- Outer skin of the powered lid on an outdoor delivery robot; seen from all sides, in sun and rain.
- Datum: middle of the roof's seam, at the level of the sill below the lid; x runs rearward.
- In front, a fixed roof ends 1.5 mm before the datum. Its top is 36 mm high there, crowned to a 6,000 mm radius with its summit 35 mm ahead.
- Below, the sill's outline is 484 mm wide at x 162 and ends at x 487, with rear corners of 66 mm radius and slightly crowned sides. The lid must clear it by 2 mm.
- Inside, it's carried by two ribs 10 mm wide at y ±160, from x 15 to 410; their tops fall from 30 to 14 mm. A cross rib at x 420 to 425 reaches y ±120, with its top at 15 mm in the middle.
- The drive lifts it, so weight counts.
- 300 a year.

This is a large, shallow, visible shell with no holes, wanted 300 times a year. I form it from ABS sheet over a single-sided tool and paint it; a mould of this size would cost far more. ABS also bonds well to the ribs, so no screw shows and none can leak.

The wall is 3 mm. The roof carries on the 6,000 mm sphere of the fixed roof in front, so the two meet flush, and it falls about 21 mm toward the rear, which lets rain run off. The sides lean in by 8 degrees and turn into the roof with a 20 mm radius: the sheet releases from the tool and doesn't thin sharply at the shoulder.

After forming it's trimmed 2 mm above the sill and 1.5 mm behind the seam's middle, which leaves a 3 mm gap to the fixed roof. The front stays open, without a wall of its own.

CAD program (FreeCAD, mm):

```python
"""Lid skin, drawn in the robot's frame: the brief's datum lies at x -165, z 660."""

import math
import FreeCAD as App
import Part
from FreeCAD import Vector

SILL_Z = 660
TOP_Z = 696
BODY_X, BODY_A, BODY_B = -3, 347, 264
SIDE_R, END_R, CORNER_R = 6000, 2400, 88
WALL = 3
TOP_X, TOP_R, TOP_FOOT, TOP_INSET, TOP_LEAN, SHOULDER_R = -200, 6000, 640, 19, 8, 20
SEAM_X = -165
SEAM_GAP = 3
LID_GAP = 2


def block(x0, x1, y0, y1, z0, z1):
    return Part.makeBox(x1 - x0, y1 - y0, z1 - z0, Vector(x0, y0, z0))


def arc(x, y, z, radius, start, end):
    points = [
        Vector(x + radius * math.cos(angle), y + radius * math.sin(angle), z)
        for angle in (start, (start + end) / 2, end)
    ]
    return Part.Arc(*points).toShape()


def level(z, inset):
    a, b, side, end, corner = (size - inset for size in (BODY_A, BODY_B, SIDE_R, END_R, CORNER_R))
    # x, y: centre of the corner arc, tangent to the end and side arcs
    x, y = a - corner, b - corner
    for _ in range(8):
        x = a - end + math.sqrt((end - corner) ** 2 - y ** 2)
        y = b - side + math.sqrt((side - corner) ** 2 - x ** 2)
    t = math.atan2(y, x - (a - end))
    u = math.atan2(y - (b - side), x)
    edges = []
    for s, turn in ((1, 0), (-1, math.pi)):
        edges += [
            arc(BODY_X + s * (a - end), 0, z, end, turn - t, turn + t),
            arc(BODY_X + s * x, s * y, z, corner, turn + t, turn + u),
            arc(BODY_X, s * (b - side), z, side, turn + u, turn + math.pi - u),
            arc(BODY_X - s * x, s * y, z, corner, turn + math.pi - u, turn + math.pi - t),
        ]
    return Part.Wire(edges)


def top_form(wall):
    height = 70
    inset = TOP_INSET + wall
    lean = height * math.tan(math.radians(TOP_LEAN))
    form = Part.makeLoft([level(TOP_FOOT, inset), level(TOP_FOOT + height, inset + lean)], True, True)
    # the sphere's poles lie along y and its seam towards +x, clear of the top face
    ball = Part.makeSphere(TOP_R - wall)
    ball.Placement = App.Placement(Vector(TOP_X, 0, TOP_Z - TOP_R), App.Rotation(Vector(1, 0, 0), 90))
    form = form.common(ball).removeSplitter()
    top = max(form.Faces, key=lambda f: f.CenterOfMass.z)
    return form.makeFillet(SHOULDER_R - wall, top.Edges)


outer, inner = top_form(0), top_form(WALL)
lid = outer.cut(inner)
lid = lid.common(block(SEAM_X + SEAM_GAP / 2, 400, -300, 300, SILL_Z + LID_GAP, 750))

result = lid
Part.show(result)
```
